- A measuring linkage runs down the wearer's leg. This last link turns with the shoe, so that a sensor at the ankle reads the foot's angle.
- Datum: ankle axis; x rearward, y up, foot level.
- It sits in a fork slot 10.4 mm wide and 17 mm deep from the axis.
- It turns with a hollow 10 mm pin, which also holds the sensor's 6 mm shaft. A 4.5 mm hole in the pin's side, at the middle of the slot, lets a screw through to the shaft. Link, pin and shaft must lock together without play.
- A fixed 4 mm stop pin crosses the slot 12.2 mm above the axis. Travel between stops: 54 degrees toes down, 30 degrees toes up.
- The shoelace ties on about 48 mm ahead of the axis and 16 mm below it.
- Load: up to 60 N sideways at the lace.
- 4 a year, for left and right feet.

It is a flat pointer, so I laser-cut it from 10 mm aluminium, which leaves 0.4 mm of play in the slot. A boss of 15 mm radius round the pin tapers to a 9 mm radius at the tip, with an 8 mm eye for the lace.

The end stops cost no extra piece. A notch in the boss's rim runs round the fixed pin, and its two flanks stop the link at −54 and +30 degrees. The notch's floor lies at 9.6 mm radius, 0.6 mm clear of the pin, and leaves 4.6 mm of metal over the bore. Across that section 60 N at 50 mm gives 3,000 / 243 = 12 N/mm².

The pin bore is reamed after cutting. One M4 set screw enters from the rear edge, where the boss is plain, and can reach through the pin's side to the sensor shaft. The plate is symmetrical through its thickness, so the same piece fits either foot.

CAD program (CadQuery, mm):

```python
"""Foot feeler."""

import math
import cadquery as cq

INNER_RANGES = {"hip": (-28, 110), "knee": (0, 106), "ankle": (-54, 30)}  # stop angles of the linkage's joints, in degrees; this link uses the ankle's
LINK_T = 10
LINK_BOSS_R = 15
INNER_PIN_D = 10
INNER_STOP_R, INNER_STOP_D = 12.2, 4
FEELER_TIP, FEELER_EYE_D = (-48, -16), 8  # tied to the wearer's shoe


def polar(radius, degrees):
    return cq.Vector(radius * math.cos(math.radians(degrees)), radius * math.sin(math.radians(degrees)))


def outline(boss_r, tip, tip_r):
    """A round boss at the origin and a round tip, joined by their outer tangents."""
    tip = cq.Vector(*tip)
    way = math.degrees(math.atan2(tip.y, tip.x))
    lean = math.degrees(math.acos((boss_r - tip_r) / tip.Length))
    start, tip_start = polar(boss_r, way - lean), tip + polar(tip_r, way - lean)
    boss_end = polar(boss_r, way + lean)
    return (
        cq.Workplane("XY")
        .moveTo(start.x, start.y)
        .lineTo(tip_start.x, tip_start.y)
        .threePointArc(tip + polar(tip_r, way), tip + polar(tip_r, way + lean))
        .lineTo(boss_end.x, boss_end.y)
        .threePointArc(polar(boss_r, way + 180), start)
        .close()
    )


def stop_notch(radius, pin, start, end, floor, corner):
    """The notch in a tongue's rim in which a stop pin travels from one angle to the other."""
    low, high, far = polar(pin / 2, start - 90), polar(pin / 2, end + 90), 2 * radius
    return (
        cq.Workplane("XY")
        .polyline([low, low + polar(far, start), polar(2 * far, (start + end) / 2), high + polar(far, end), high])
        .close()
        .extrude(LINK_T, both=True)
        .cut(cq.Workplane("XY").circle(floor).extrude(LINK_T, both=True))
        .edges("|Z")
        .filter(lambda e: math.hypot(e.Center().x, e.Center().y) < radius)
        .fillet(corner)
    )


def inner_notch(pin_angle, joint):
    low, high = INNER_RANGES[joint]
    return stop_notch(INNER_STOP_R, INNER_STOP_D, pin_angle + low, pin_angle + high, 9.6, 1.5)


feeler = (
    outline(LINK_BOSS_R, FEELER_TIP, 9)
    .extrude(LINK_T / 2, both=True)
    .cut(inner_notch(90, "ankle"))
    .faces(">Z")
    .workplane(origin=(0, 0, 0))
    .hole(INNER_PIN_D)
    .pushPoints([FEELER_TIP])
    .hole(FEELER_EYE_D)  # the shoelace goes through here
    .cut(cq.Workplane("YZ").circle(4 / 2).extrude(LINK_BOSS_R + 1))
)

result = feeler
```
